Please design the pinion for the motor that rolls a robot's forearm. All lengths are from the shoulder of the motor's shaft.

The shaft is 19 in diameter and ends at 30, with an M6 thread in its end. Its key is 6 wide, stands 2.5 proud and lies from 2 to 25. The pinion drives a wheel of 83 teeth, module 1.5, whose axis is 90 mm away and whose teeth lie from 15 to 29. Motor and pinion go in together through a 70 mm hole, and the housing closes at 48.

The motor gives 3.2 N m all day and 9.3 at peak, reversing, at up to 4000 rpm. The pinion has no bearing but the motor's. Grease lubricated, 400 a year.

Module and distance give 2 × 90 / 1.5 − 83 = 37 teeth. The tip circle is 58.5 mm, which passes the 70 hole. The teeth run from 14 to 30, one millimetre past the wheel at each end.

At peak the tooth force is 9.3 / 0.02775 = 335 N along the pitch circle, and with 20° teeth 335 / cos 20° = 357 N across the shaft. That is small enough to hang on the motor's shaft, and I keep the teeth close to the shoulder for its sake.

It is turned, slotted and hobbed from 16MnCr5, then carburised and ground. The 19.02 bore is 27 deep and opens into a wider groove, so that the slotting tool for the keyway has somewhere to run out. A 6 mm end wall closes it, so a broach can't pass through, and an M6 screw through that wall pulls the pinion against the shoulder. With the screw's head it ends at 45, 3 mm short of the housing.

The part in FreeCAD (millimetres):

```python
"""Pinion 4."""

import math
import FreeCAD as App
import Part
from FreeCAD import Vector

CLEARANCE = {3: 3.4, 4: 4.5, 5: 5.5, 6: 6.6, 8: 9, 10: 11, 12: 13.5}
KEYS = {14: (5, 2, 2.3), 19: (6, 2.5, 2.8), 22: (6, 2.5, 2.8), 35: (10, 3, 3.3)}  # DIN 6885, by shaft: width, proud of the shaft, depth in the hub


def polar(radius, angle):
    return Vector(radius * math.cos(math.radians(angle)), radius * math.sin(math.radians(angle)), 0)


def spaced(count, first=0):
    return tuple(first + 360 * k / count for k in range(count))


SHAFT_COLLAR = 5  # from the mounting face to the shoulder that a gear or pulley bears on

# 80 frame, 1 kW, 3.2 N m, 4000 rpm at most, 400 V
shaft = 19
shaft_length = 35
end_screw = 6

BACKLASH = 0.05  # of each gear, in modules
PINION_4 = 37

# On a motor's shaft: z = 0 is the end of the hub.
module = 1.5
teeth = PINION_4
hub = 36 / 2
start, end = 14, 30  # from and to, of the teeth
length = 39

fit = shaft_length - SHAFT_COLLAR - 3

# Diameter and end of the groove that the slotting tool runs out into.
relief, floor = shaft + 2 * KEYS[shaft][2] + 2, fit + 6

bore = shaft / 2 + 0.01
tip = module * (teeth / 2 + 1)
hole = CLEARANCE[end_screw] / 2

half = [
    (bore, 0, -0.5), (hub, 0, -1), (hub, start),
    (tip, start, -0.5), (tip, end, -0.5),
    (hub, end), (hub, length, -1),
    (hole, length), (hole, floor),
    (relief / 2, floor), (relief / 2, fit), (bore, fit),
]


def corners(points):
    """The points of an outline, with each chamfer drawn out."""
    drawn = []
    for before, (x, z, *edge), after in zip([points[-1], *points], points, [*points[1:], points[0]]):
        corner = Vector(x, 0, z)
        if edge:
            for other in (before, after):
                drawn.append(corner - (Vector(other[0], 0, other[1]) - corner).normalize() * edge[0])
        else:
            drawn.append(corner)
    return drawn


def turned(half):
    """Revolves a half section of (radius, height) points about z."""
    points = corners(half)
    section = Part.Face(Part.makePolygon(points + [points[0]]))
    return section.revolve(Vector(0, 0, 0), Vector(0, 0, 1), 360)


def keyway(shaft, start, end):
    """The keyway in a hub, toward +x."""
    width, _, depth = KEYS[shaft]
    width += 0.02
    return Part.makeBox(shaft / 2 + depth, width, end - start, Vector(0, -width / 2, start))


def gear_outline(module, teeth):
    """Involute teeth of 20 degrees, one of them on +x."""
    pitch = module * teeth / 2
    base, tip, root = pitch * math.cos(math.radians(20)), pitch + module, pitch - 1.25 * module
    foot = max(base, root)

    def half(radius):
        involute = [math.tan(angle) - angle for angle in (math.radians(20), math.acos(min(base / radius, 1)))]
        return math.degrees((math.pi / 2 - BACKLASH) / teeth + involute[0] - involute[1])

    def arc(*points):
        return Part.Arc(*points).toShape()

    flank = (foot, (foot + tip) / 2, tip)
    edges = []
    for middle in spaced(teeth):
        if foot > root:
            edges.append(Part.makeLine(polar(root, middle - half(foot)), polar(foot, middle - half(foot))))
        edges.append(arc(*[polar(radius, middle - half(radius)) for radius in flank]))
        edges.append(arc(*[polar(tip, middle + way * half(tip)) for way in (-1, 0, 1)]))
        edges.append(arc(*[polar(radius, middle + half(radius)) for radius in reversed(flank)]))
        if foot > root:
            edges.append(Part.makeLine(polar(foot, middle + half(foot)), polar(root, middle + half(foot))))
        edges.append(arc(*[polar(root, middle + turn) for turn in (half(foot), 180 / teeth, 360 / teeth - half(foot))]))
    return Part.Face(Part.Wire(edges))


def cut_teeth(blank, module, teeth, start, end):
    """Takes the gaps out of a blank that has the tip diameter."""
    toothed = gear_outline(module, teeth).translated(Vector(0, 0, start)).extrude(Vector(0, 0, end - start))
    gaps = Part.makeCylinder(module * (teeth / 2 + 2), end - start, Vector(0, 0, start)).cut(toothed)
    return blank.cut(gaps)


part = turned(half)
part = part.cut(keyway(shaft, -1, fit + 1))
part = cut_teeth(part, module, teeth, start - 0.5, end + 0.5)

result = part.removeSplitter()
Part.show(result)
```
